Four of these hold the cutting head of hand hedge shears together, so 400,000 are needed a year. Each joins two steel plates that turn on each other under load, outdoors and with sap about. Measured down from the top face, the upper plate is 3.3 or 3.5 mm thick with an 8 mm round hole. The lower one brings the stack to between 6.6 and 7.0 mm and has a 6.7 mm square hole with 1.8 mm corner radii. Below it come a wave washer squeezed to 0.7 mm, a 1.6 mm flat washer and an M6 lock nut up to 7 mm high. The worst sideways load is 4.6 kN where the plates meet. The nut must not work loose as the plates swing, and must always be able to draw the plates together. A 10 mm spanner should fit the head.

Only the upper plate should turn, so the bolt has a round 7.85 mm shoulder for it and a 6.55 mm square neck that keys into the lower plate. Bolt, washers and nut then move as one, and no stroke rubs the nut.

The shoulder ends 3.0 mm down, inside the thinnest upper plate. The neck ends at 6.3 mm, inside the thinnest stack, so the nut always bears on the washers. The neck's corners lie within the shoulder's diameter and turn freely in the round hole. At the plates' joint the neck has 40 mm², so 4.6 kN gives 115 MPa.

Boron steel 23MnB4 is cold headed, thread rolled and hardened, which suits 400,000 a year. The 14.5 mm flange spreads the load under a domed 10 mm hexagon. At 18 mm long, the bolt stands at least 1.7 mm out of the nut.

CAD program (FreeCAD, mm):

```python
"""Pivot bolt. The upper plate turns on the shoulder. The square neck keys bolt, washers and nut to the lower plate, so that no stroke works the nut loose.
The nut bears only on the wave washer: it sets the tension and takes up wear."""

import FreeCAD as App
import Part
from FreeCAD import Vector
from math import cos, radians, sin

plate_t, face_stock = 3.5, 0.2  # the strip, and what is ground off a blade's inner face
blade_t = plate_t - face_stock
pivot_d, key_w, key_r, pivot_play = 8, 6.7, 1.8, 0.15  # a bolt's holes: round in the upper plate, square in the lower one
flange_d, flange_t, hex_af, head_h, dome_r = 14.5, 1.5, 10, 5.5, 9  # the bolts' heads take a 10 mm spanner
shoulder_d, shoulder_l, neck_w, neck_l = pivot_d - pivot_play, blade_t - 0.3, key_w - pivot_play, 2 * blade_t - 0.3  # each ends inside its plate
thread_d, bolt_l = 6, 18  # M6 x 1, for an ISO 7040 nut

# shank, shoulder and flange
profile = [
    (0, -bolt_l), (thread_d / 2 - 0.6, -bolt_l), (thread_d / 2, -bolt_l + 0.6), (thread_d / 2, -shoulder_l),
    (shoulder_d / 2, -shoulder_l), (shoulder_d / 2, 0), (flange_d / 2, 0), (flange_d / 2, flange_t - 0.5),
    (flange_d / 2 - 0.5, flange_t), (0, flange_t), (0, -bolt_l),
]
body = Part.Face(Part.makePolygon([Vector(x, 0, z) for x, z in profile]))
body = body.revolve(Vector(0, 0, 0), Vector(0, 0, 1), 360)

# square neck
neck = Part.makeBox(neck_w, neck_w, neck_l - shoulder_l, Vector(-neck_w / 2, -neck_w / 2, -neck_l))
neck = neck.makeFillet(key_r, [e for e in neck.Edges if e.BoundBox.ZLength > neck_w / 4])

# domed hexagon head
dome = Part.makeSphere(dome_r, Vector(0, 0, head_h - dome_r))
hex_r = hex_af / 2 / cos(radians(30))
corners = [Vector(hex_r * cos(radians(a)), hex_r * sin(radians(a)), flange_t) for a in range(0, 360, 60)]
head = Part.Face(Part.makePolygon(corners + corners[:1])).extrude(Vector(0, 0, head_h)).common(dome)

result = body.multiFuse([neck, head]).removeSplitter()
Part.show(result)
```
